A 26 g toy quadcopter stands and lands on four of these, one under each motor housing.

- The housing's floor lies between z 2.3 and z 3.7 mm above the ground, with a hole 1.6 mm across on the motor's axis. Round the hole the underside is flat to radius 1.8 mm.
- Inside, the space above the hole is free to radius 1.8 mm and up to z 6 mm, where the motor's leads pass.
- It carries a quarter of the weight at rest, and softens landings and falls from 1.5 m on hard floors.
- It shouldn't slide on a smooth table.
- Pushed in by hand from below, without glue, and it has to stay in.
- 800,000 a year, from a mould that opens straight.

Grip, softness and a push fit all point to a rubbery plastic, and at 800,000 a year injection-moulded TPE suits best.

The foot is a round peg, 2.4 mm across, with a domed end on the ground. Its shoulder at z 2.3 bears on the flat round the hole, so landing loads go straight into the housing and not into the barb.

A 1.6 mm stem fills the hole. Above it a head 2.3 mm across must squeeze down to 1.6 on the way in, which soft TPE allows, and then spreads behind the floor. The head starts at z 3.9, 0.2 mm beyond the floor, so that it still drops in when both pieces stray in size. Its tapered tip leads it in and ends at z 5, clear of the leads.

The mould parts lengthwise through the axis, so the barb comes free without being dragged through steel.

The model, in build123d:

```python
"""Foot."""

import functools
from build123d import *

PLAY = 0.1
CATCH_PLAY = 0.2  # along a catch, so that it still drops in when both pieces stray
LEAD_IN = 0.3
TIP_Z = 2.3
FOOT_R, FOOT_HOLE_D, CAP_FLOOR_Z = 1.2, 1.6, 3.7
FOOT_HEAD_R, FOOT_TOP = 1.15, 5  # barb inside the cap


@functools.cache
def make_foot():
    stem_r, head_z = FOOT_HOLE_D / 2, CAP_FLOOR_Z + CATCH_PLAY
    with BuildPart() as foot:
        with BuildSketch(Plane.XZ):
            with BuildLine():
                RadiusArc((0, 0), (FOOT_R, FOOT_R), -FOOT_R)
                Polyline((FOOT_R, FOOT_R), (FOOT_R, TIP_Z), (stem_r, TIP_Z), (stem_r, head_z), (FOOT_HEAD_R, head_z), (FOOT_HEAD_R, head_z + LEAD_IN),
                         (stem_r - 2 * PLAY, FOOT_TOP), (0, FOOT_TOP), (0, 0))
            make_face()
        revolve(axis=Axis.Z)
    return foot.part


result = make_foot()
```
